If a load comes onto the rear edge of our lifting deck, the front tries to rise off its rollers. Something must catch the rollers from below, on each side; 100 a year.

Measure down from the deck's underside, sideways from the centreline and forward from the middle. The roller, 70 in diameter and 28 wide, runs against a track at 8 below the deck, so its lowest point is at 78. Its middle is 280.5 out, and its axis travels from 478 to 644 forward. A lift arm moves beside it, with its face at 265.5. Outboard, a steel rib hangs 50 down from the deck; its outer face, at 335, is free to attach to. The upward pull a side is 0.87 kN with the deck raised and the roller at 478, and about 1.0 kN with the deck down on its rests and the roller at 644.

The only support is the rib, outboard of the roller, so the guard has to reach under the roller from there. A folded angle does it in one piece: one leg up the rib's outer face, the other inward beneath the roller.

I use 4 mm S235, laser-cut and folded. The upright leg is 60 high and overlaps the rib by 27, enough for a weld. The flat leg is 69 wide and ends 4.5 mm short of the arm, under 24 of the roller's 28 mm. Its upper face is 79 below the deck, so the roller runs 1 mm clear and touches only when the deck lifts.

At 260 long, from 440 to 700 forward, it covers the whole travel. Near its rear end 0.87 kN at 54.5 mm, spread over some 92 mm of sheet, gives about 190 MPa, against 235 yield. With the deck down, 1.0 kN spreads over 109 mm and gives as much. That is enough for a rare load, but not generous.

The part in CadQuery (millimetres):

```python
"""Roller guard, with Z up and Y outboard.

The origin is midway along it, where the outer faces of its legs would meet:
83 below the deck's underside, 339 out and 570 forward. DECK_T is the guard's own thickness.
"""

import cadquery as cq

DECK_T = 4
GUARD_L = 260
GUARD_W = 69
GUARD_H = 60

result = (
    cq.Workplane("YZ")
    .moveTo(-GUARD_W, 0)
    .lineTo(-2 * DECK_T, 0)
    .tangentArcPoint((2 * DECK_T, 2 * DECK_T))
    .lineTo(0, GUARD_H)
    .lineTo(-DECK_T, GUARD_H)
    .lineTo(-DECK_T, 2 * DECK_T)
    .tangentArcPoint((-DECK_T, -DECK_T))
    .lineTo(-GUARD_W, DECK_T)
    .close()
    .extrude(GUARD_L / 2, both=True)
)
```
